A heavy cast transformer block stands in each pole of an SF6 breaker, and has to be kept from lifting or rattling in transport and through 6,000 switching shocks. Above it an insulating disc is held down at a fixed height, nominally 4 mm over the block's flat top, and the part between them must take up the casting's tolerance. On their common axis runs a conductor of 64 mm, the block has a 66 mm bore with a 2 mm rounded edge, and the disc has six 10 mm gas ports on a 120 mm circle that should stay open; it works in SF6 at 0.45 MPa, from -25 °C upward, and 900 are needed a year.

Something soft has to fill a 4 mm gap that varies a little from block to block. I use a flat ring of 5 mm EPDM sheet. Closing the gap squeezes it by 1 mm, or 20 %, so it still presses when a block comes out slightly low.

The ring is 72 mm inside and 106 mm outside, 17 mm wide. Rubber keeps its volume, so it spreads to about 17 x 5 / 4 = 21 mm, or 2 mm a side. Inside, the free ring starts 4 mm from the conductor and 1 mm beyond the rounded edge of the block's bore. Outside, it ends 2 mm short of the gas ports, whose inner edges lie on 110 mm, so it hardly touches them when squeezed.

It is cut from sheet, as a flat ring needs no mould, and glued to the block so that it stays centred while the disc is lowered.

The model, in CadQuery:

```python
"""CT pad."""

import cadquery as cq

CT_BORE = 66
CT_PAD_T = 4
CT_PAD_SQUEEZE = 1

bore = CT_BORE + 6
outside = 106
length = CT_PAD_T + CT_PAD_SQUEEZE

result = cq.Workplane("XY").circle(outside / 2).circle(bore / 2).extrude(length)
```
